- Encloses the first gear stage of a model truck's gearbox and joins the motor plate to the gear case, whose face lies 18.6 mm behind the plate.
- Datum: input shaft axis; positions are (right, up) in mm.
- Shafts: input (0, 0) and layshaft (14.1, -6.6), each in a 5 x 10 x 4 bearing at the gear case end. A 3 mm shift rod slides at (7.3, 8.7).
- Gear on the input shaft: 37.2 mm diameter, 5.5 to 9.5 mm behind the plate; 24 mm clutch plates reach to 12.5 mm.
- Motor axis (-4.1, 23); its two screw heads, 25 mm apart, stand behind the plate.
- Plate: a 2.55 mm hole at (-21.4, 17), a slot at (24.4, 3.3), three M2 screws at (-21.8, 4), (19.5, 11.5) and (6, -21.6).
- Gear case: 2 mm pegs at (6.7, -18.4) and (-7.3, 8.7), three M2 screws at (-11.4, -2), (14.8, 8.4) and (3.4, -15.4).
- Tooth forces up to 60 N; greased inside, mud outside. 6,000 a year.

Two jobs meet here: keep dirt off the gear and hold two shafts in line with the motor. One PA6-GF30 moulding does both, drawn along the shafts so that bearing seats, pegs and screw holes come from the same two mould halves.

The 1.8 mm wall follows the gears and clears the large one by 0.7 to 0.9 mm, but by only 0.5 mm where it swings in toward the motor. Round the motor axis it starts wide, to cover the motor's screw heads, and narrows toward the gear case, where nothing stands behind the small pinion. The room inside is still 13.5 mm across at its floor, so the outside ends at 16 mm diameter, which leaves 2 mm of wall at the corner of the end wall. Narrowed to 9 mm, it would leave only 0.5 mm there, too thin to fill well or to stand a knock.

The end wall is 2.6 mm thick. That is too thin for a 4 mm bearing, so 14 mm hubs thicken it to 5.5 mm round both shafts. Two 2.5 mm pegs enter the plate's hole and slot and set the gear centres; the screws only clamp. Six low ribs fan out over the top.

CAD program (build123d, mm):

```python
"""Bell housing, drawn in the chassis frame: x runs to the rear, y to the right, z up.

The input shaft's axis lies at y = 4, z = 106, and the motor plate's rear face at x = -109.
"""

import math
from build123d import *

DRAFT, FINE_DRAFT = 1, 0.6
PILOT = {1.6: 1.35, 2: 1.7, 2.5: 2.1, 3: 2.55}  # holes for thread-forming screws
CLEAR = {1.6: 1.9, 2: 2.4, 2.5: 2.9, 3: 3.4}
HEAD_ROOM = {2: 4, 3: 6.4}  # kept free of fillets round a button head
LEAD_IN = 0.3
WALL_R, RIB_R = 1, 0.5  # a moulding's inside corners, between walls and at the roots of ribs and bosses
PEG_D, PEG_HOLE, PEG_L, PEG_BOSS = 2, 2.1, 1.6, 4.2  # moulded pegs that locate one half of a gear case on the other
MOTOR_PINION, SPUR = (0.6, 18, 0), (0.6, 60, 0)
LOW_PINION = (0.8, 13, 0.3)
LOW_GEAR = (0.8, 26, -0.3)
INPUT_AT = (4, 106)
MOTOR_ANGLE = 100
LAY_ANGLE = -25
FORK_ANGLE = 50
FORK_OFFSET = 11.3
MOTOR_X = -112
PLATE_T = 3
BELL_FLOOR_X = -93
CASE_X = -90.4
CASE_WALL = 1.8
SPUR_X = -103.5
SPUR_W = 4
BELL_SCREWS, CASE_SCREWS = [(-17.8, 110), (23.5, 117.5), (10, 84.4)], [(-7.4, 104), (18.8, 114.4), (7.4, 90.6)]
PLATE_PEGS = [(-17.4, 123), (28.4, 109.3)]
PLATE_PEG_D = 2.5
CASE_PEGS = [(10.7, 87.6), (-3.3, 114.7)]
BEARINGS = {"MR105": (5, 10, 4), "MR115": (5, 11, 4), "MR84": (4, 8, 3), "623": (3, 10, 4), "6700": (10, 15, 4)}  # bore, outside, width
STEM_D = 3
AXES = {"X": Vector(1, 0, 0), "Y": Vector(0, 1, 0), "Z": Vector(0, 0, 1)}
PLANES = {"X": Plane.YZ, "Y": Plane.XZ, "Z": Plane.XY}  # sketches read (y, z), (x, z) and (x, y)


def polar(radius, degrees, at=(0, 0)):
    return at[0] + radius * math.cos(math.radians(degrees)), at[1] + radius * math.sin(math.radians(degrees))


def poly(*points):
    """A closed outline; a third number rounds that corner."""
    corners, spots = [], [Vector(*p[:2]) for p in points]
    for k, (p, here) in enumerate(zip(points, spots)):
        back, ahead = (spots[k - 1] - here).normalized(), (spots[(k + 1) % len(spots)] - here).normalized()
        if len(p) < 3 or not p[2]:
            corners.append([here])
            continue
        half = math.radians(back.get_angle(ahead)) / 2
        run, inward = p[2] / math.tan(half), (back + ahead).normalized()
        corners.append([here + back * run, here + inward * (p[2] / math.sin(half) - p[2]), here + ahead * run])
    edges = []
    for corner, following in zip(corners, corners[1:] + corners[:1]):
        if len(corner) == 3:
            edges.append(Edge.make_three_point_arc(*corner))
        if (following[0] - corner[-1]).length > 1e-6:
            edges.append(Edge.make_line(corner[-1], following[0]))
    face = Face(Wire(edges))
    return face if face.normal_at().Z > 0 else -face


def disc(d, at=(0, 0)):
    return Face(Wire.make_circle(d / 2, Plane((*at, 0))))


def band(*circles):
    """The outline of a taut band round circles (u, v, diameter), which are listed anticlockwise."""
    ways = []
    for a, b in zip(circles, circles[1:] + circles[:1]):
        ways.append(math.degrees(math.atan2(b[1] - a[1], b[0] - a[0]) - math.acos((a[2] - b[2]) / 2 / math.dist(a[:2], b[:2]))))
    edges = []
    for k, (a, b) in enumerate(zip(circles, circles[1:] + circles[:1])):
        sweep = (ways[k] - ways[k - 1]) % 360
        edges.append(Edge.make_three_point_arc(*[polar(a[2] / 2, ways[k - 1] + sweep * t, a) for t in (0, 0.5, 1)]))
        edges.append(Edge.make_line(polar(a[2] / 2, ways[k], a), polar(b[2] / 2, ways[k], b)))
    return Face(Wire(edges))


def beside(path, gap):
    """The open path moved to its right-hand side by gap, with its corner radii following."""
    spots, moved = [Vector(*p[:2]) for p in path], []
    ways = [(b - a).normalized() for a, b in zip(spots, spots[1:])]
    for k, p in enumerate(path):
        before, after = ways[max(k - 1, 0)], ways[min(k, len(ways) - 1)]
        spot = spots[k] + (before + after).cross(AXES["Z"]) * (gap / (1 + before.dot(after)))
        moved.append((spot.X, spot.Y, max(p[2] + gap * math.copysign(1, before.cross(after).Z), 0.5) if len(p) > 2 else 0))
    return moved


def strip(path, width):
    return poly(*beside(path, width / 2), *beside(path, -width / 2)[::-1])


def merged(first, *others):
    return first.fuse(*others).clean()


def lay(axis, sketch, at):
    return sketch.moved(Location(AXES[axis] * at) * PLANES[axis].location)


def prism(axis, sketch, start, end, draft=0):
    """The sketch extruded along an axis from start to end, narrowing by the draft as it goes."""
    way, solids = AXES[axis] * math.copysign(1, end - start), []
    for face in lay(axis, sketch, start).faces():
        solid = Solid.extrude(face, AXES[axis] * (end - start))
        if draft:
            sides = [f for f in solid.faces() if abs(f.normal_at().dot(way)) < 1e-6]
            solid = solid.draft(sides, Plane(AXES[axis] * start, z_dir=way), draft)
        solids.append(solid)
    return solids[0] if len(solids) == 1 else Compound(solids)


def lofted(axis, *sections):
    """A ruled solid through (place, sketch) sections."""
    return Solid.make_loft([lay(axis, sketch, at).faces()[0].outer_wire() for at, sketch in sections], True)


def turned(axis, profile, at=(0, 0), angle=360):
    """A solid of revolution from (radius, place along the axis) points, about the line through at."""
    centre = PLANES[axis].from_local_coords((*at, 0))
    across = PLANES[axis].x_dir
    return Solid.revolve(poly(*profile).moved(Plane(centre, x_dir=across, z_dir=across.cross(AXES[axis])).location), angle, Axis(centre, AXES[axis]))


def each(sketches):
    return sketches if isinstance(sketches, list) else [sketches]


def pad(axis, sketches, start, end, draft=0):
    add([prism(axis, sketch, start, end, draft) for sketch in each(sketches)])


def pocket(axis, sketches, start, end, draft=0):
    cut([prism(axis, sketch, start, end, draft) for sketch in each(sketches)])


def cut(solids):
    add(solids, mode=Mode.SUBTRACT)


def blend(piece, radius, where=lambda middle: True):
    """Rounds those sharp inside corners of what is built so far whose middles lie where told."""
    sides = {}
    for face in piece.faces():
        for edge in face.edges():
            if where(edge @ 0.5):
                sides.setdefault(edge, []).append((face.normal_at(edge @ 0.5), edge % 0.5))
    fillet([edge for edge, ((first, along), *others) in sides.items() if others and first.cross(others[0][0]).dot(along) < -0.4], radius)


def level(value, place):
    return abs(value - place) < 0.01


def bosses(axis, d, places, start, end, draft=DRAFT):
    pad(axis, [disc(d, at) for at in each(places)], start, end, draft)


def holes(axis, d, places, start, end, draft=0):
    pocket(axis, [disc(d, at) for at in each(places)], start, end, draft)


def pegs(axis, places, face, way, d=PEG_D):
    add([turned(axis, [(0, face), (d / 2, face), (d / 2, face + way * (PEG_L - LEAD_IN)), (d / 2 - LEAD_IN, face + way * PEG_L), (0, face + way * PEG_L)], at) for at in places])


def peg_holes(axis, places, face, way):
    holes(axis, PEG_HOLE, places, face, face + way * (PEG_L + 0.2))


def lead_in(axis, d, at, mouth, way, size=LEAD_IN):
    """The chamfer at the mouth of a bore, which runs that way."""
    cut(turned(axis, [(0, mouth - way * 0.01), (d / 2 + size, mouth - way * 0.01), (d / 2 - 0.1, mouth + way * (size + 0.09)), (0, mouth + way * (size + 0.09))], at))


def centres(first, second):
    return first[0] * (first[1] + second[1]) / 2


MOTOR_AT = polar(centres(MOTOR_PINION, SPUR), MOTOR_ANGLE, INPUT_AT)
LAY_AT = polar(centres(LOW_PINION, LOW_GEAR), LAY_ANGLE, INPUT_AT)
FORK_AT = polar(FORK_OFFSET, FORK_ANGLE, INPUT_AT)


def seat(axis, name, at, mouth, way, through=None):
    """A bearing's seat, size for size as a thumb press in nylon, with 0.2 of end play and a lip for the outer ring. It is sunk from the face at mouth; through runs a hole on to there."""
    bore, outside, width = BEARINGS[name]
    floor = mouth + way * (width + 0.2)
    holes(axis, outside, at, mouth - way * 0.01, floor)
    lead_in(axis, outside, at, mouth, way)
    holes(axis, min(outside - 1.8, bore + 3.2), at, floor, floor + way * 0.3 if through is None else through)


def bell_body(inset, end):
    """The spur cover: wide round the motor's screws, narrowing over the pinion."""
    start, mid = MOTOR_X + PLATE_T, SPUR_X + SPUR_W + 2
    # Round the motor axis the outside ends at 16 and the room at 13.5, which leaves 2 of wall at the floor's corner
    rows = [(start, 42.8, 29.6, 35.4), (start + 3, 42.6, 29.4, 35), (mid - inset + 2, 42.1, 28.9, 19), (end, 41.8, 28.6, 16 + 0.6 * max(inset, 0))]
    return lofted("X", *[(x, band((*INPUT_AT, a - 2 * inset), (*LAY_AT, b - 2 * inset), (*MOTOR_AT, m - 2 * inset))) for x, a, b, m in rows])


start = MOTOR_X + PLATE_T
with BuildPart() as bell:
    add(bell_body(0, CASE_X))
    ribs = [prism("X", strip([INPUT_AT, polar(45, a, INPUT_AT)], 1.6), start, CASE_X, FINE_DRAFT) for a in range(64, 156, 18)]
    add([rib & bell_body(-1.3, CASE_X) for rib in ribs])
    bosses("X", 4.8, BELL_SCREWS, start, start + 7)
    bosses("X", PEG_BOSS, PLATE_PEGS, start, start + 3)
    room = bell_body(CASE_WALL, BELL_FLOOR_X)
    cut(room.fillet(WALL_R, room.faces().sort_by(Axis.X)[-1].edges()) - [prism("X", disc(d, at), start, CASE_X, -FINE_DRAFT) for d, at in ((4.4, BELL_SCREWS[1]), (3.2, PLATE_PEGS[1]))])
    pegs("X", PLATE_PEGS, start, -1, PLATE_PEG_D)
    peg_holes("X", CASE_PEGS, CASE_X, -1)
    pad("X", merged(disc(14, INPUT_AT), disc(14, LAY_AT), disc(6.5, FORK_AT)), BELL_FLOOR_X, CASE_X - 5.5)
    blend(bell, RIB_R, lambda p: level(p.X, BELL_FLOOR_X))
    holes("X", HEAD_ROOM[2], CASE_SCREWS, BELL_FLOOR_X - WALL_R, BELL_FLOOR_X, DRAFT)
    holes("X", PILOT[2], BELL_SCREWS, start, start + 6)
    holes("X", CLEAR[2], CASE_SCREWS, BELL_FLOOR_X - 1, CASE_X)
    holes("X", STEM_D + 0.25, FORK_AT, CASE_X, CASE_X - 6)
    seat("X", "MR105", INPUT_AT, CASE_X, -1, CASE_X - 6)
    seat("X", "MR105", LAY_AT, CASE_X, -1)

result = bell.part
```
